A two-handed wheel has a hub and two hand grips, and this part joins each grip to the hub. The datum is a 16 mm spot face on the hub, 26 mm from the wheel's axis measured along the part.

1. Hub: a 14 mm reamed socket under the spot face. A screw crosses beneath it, so nothing may go deeper than 19 mm.
2. The part leans 25° out of the wheel's plane.
3. Grip: 50 mm long, with an M8 thread 16 mm deep in its base, which must seat squarely.
4. The middle of the grip must be at least 140 mm from the wheel's axis, and its outer end within a circle of 420 mm.
5. A hand pushes with 100 N anywhere on the grip.
6. Hands are oily, and the part is always in sight.
7. 1,000 a year.

With 130 mm between hub and grip, the grip's middle stands (26 + 130 + 25) × cos 25° = 164 mm from the axis, and the handles stay inside the circle.

The rod is 15 mm bar. Its plain shank, 14.04 mm by 18 mm, is pressed into the socket until the shoulder meets the spot face. A thread there would put a notch where the bending is greatest. Pressed, the shank sees 100 N × 180 mm / 269 mm³ = 67 MPa from a push at the grip's tip.

The grip's end has an M8 stud, 14 mm long, so it can't bottom in its thread. A relief of 6.2 mm, 2 mm wide, lets the grip seat on the shoulder. This is the weakest section: 100 N × 50 mm / 23.4 mm³ = 214 MPa. Mild steel would be close to yield, so I take 42CrMo4. The rod is turned from bright bar, then polished and chromed against oily hands.

CAD program (FreeCAD, mm):

```python
"""Handle rod."""

import FreeCAD as App
import Part
from FreeCAD import Vector

DRIVE = 0.04
LEAD = 1
ROD_D, ROD_L = 15, 130
SHANK_D, SHANK_L = 14, 18  # the rod's plain end, pressed into the hub
GRIP_STUD, STUD_L, RELIEF_D, RELIEF_W = 8, 14, 6.2, 2

shank, start, tip = SHANK_D + DRIVE, ROD_L + RELIEF_W, ROD_L + STUD_L
rod = Part.makeCylinder(ROD_D / 2, ROD_L)
rod = rod.multiFuse([
    Part.makeCone(shank / 2 - LEAD, shank / 2, LEAD, Vector(0, 0, -SHANK_L)),
    Part.makeCylinder(shank / 2, SHANK_L - LEAD, Vector(0, 0, LEAD - SHANK_L)),
    Part.makeCylinder(RELIEF_D / 2, RELIEF_W, Vector(0, 0, ROD_L)),
    Part.makeCylinder(GRIP_STUD / 2, tip - LEAD - start, Vector(0, 0, start)),
    Part.makeCone(GRIP_STUD / 2, GRIP_STUD / 2 - LEAD, LEAD, Vector(0, 0, tip - LEAD)),
]).removeSplitter()

result = rod
Part.show(result)
```
